The tower on a driverless truck is open at its back, toward the mast. Fitters reach its cables there, so the opening needs a cover that comes off with the mast in place.

- The opening lies in one upright plane. Its widths are taken over the tower's side walls, which are 2 mm thick. From the lid at its foot it is 356 mm wide for 355 mm of height. Above that it narrows to 184 mm and tapers to 124 mm over another 330 mm.
- A steel post, 60 mm wide, runs up the middle with its face in the same plane. It can be drilled and tapped for M4.
- The mast's fixed cross-members begin 15 mm behind the plane. Behind the post's centre line there are none from the lid up to 425 mm above it, so a key reaches screws there. The way out to one side is free.
- Indoor dust only, and no load. One a truck, 300 a year.

With 15 mm between tower and mast, the cover can't be pulled straight off. It has to move back a little and then slide out sideways, so it has no folded rim: it is a flat sheet of 2 mm DC01, laser-cut to the tower's outline and powder coated. It weighs about 2.8 kg, so one hand can guide it. That hand holds it by its cut edges, which the laser leaves sharp, so the whole outline is broken by 0.3 mm on both sides before coating.

The lower edge stays 1 mm above the lid, so that it doesn't scrape the paint. The upper corners have a 3 mm radius.

The post offers a firm seat all the way up, which saves brackets along the thin side walls. Three 4.5 mm holes on the centre line, 35, 215 and 405 mm above the lid, take M4 screws into it.

CAD program (CadQuery, mm):

```python
"""Back cover, drawn lying flat: y is the height above the floor, and the lid's top is at y = 1315."""

import cadquery as cq

CLEAR = {3: 3.4, 4: 4.5, 5: 5.5, 6: 6.6, 8: 9, 10: 11, 12: 13.5, 16: 17.5}
EDGE_BREAK = 0.3  # on the cut edges that a hand meets
ROOF_Z = 1306
ROOF_T = 5
LID_T = 4
SKIN_T = 2
LID_Z = ROOF_Z + ROOF_T + LID_T
CONSOLE_X = 178
CONSOLE_Z = 1670
COLUMN_X = (92, 62)
COLUMN_Z = 2000
BACK_SCREW_Z = (1350, 1530, 1720)


def symmetric(half):
    """The corners of the right half, then their mirror images."""
    return [*half, *((-x, y) for x, y in reversed(half) if x)]


cover = (
    cq.Workplane("XY")
    .polyline(symmetric([(CONSOLE_X, LID_Z + 1), (CONSOLE_X, CONSOLE_Z), (COLUMN_X[0], CONSOLE_Z), (COLUMN_X[1], COLUMN_Z)]))
    .close()
    .extrude(SKIN_T)
    .edges("|Z")
    .edges("not <Y")
    .fillet(3)
)
cover = cover.faces("<Z or >Z").edges().chamfer(EDGE_BREAK)  # the outline on both sides; the screw holes stay as cut
cover = (
    cover.faces(">Z")
    .workplane(origin=(0, 0, SKIN_T))
    .pushPoints([(0, z) for z in BACK_SCREW_Z])
    .hole(CLEAR[4])
)

result = cover
```
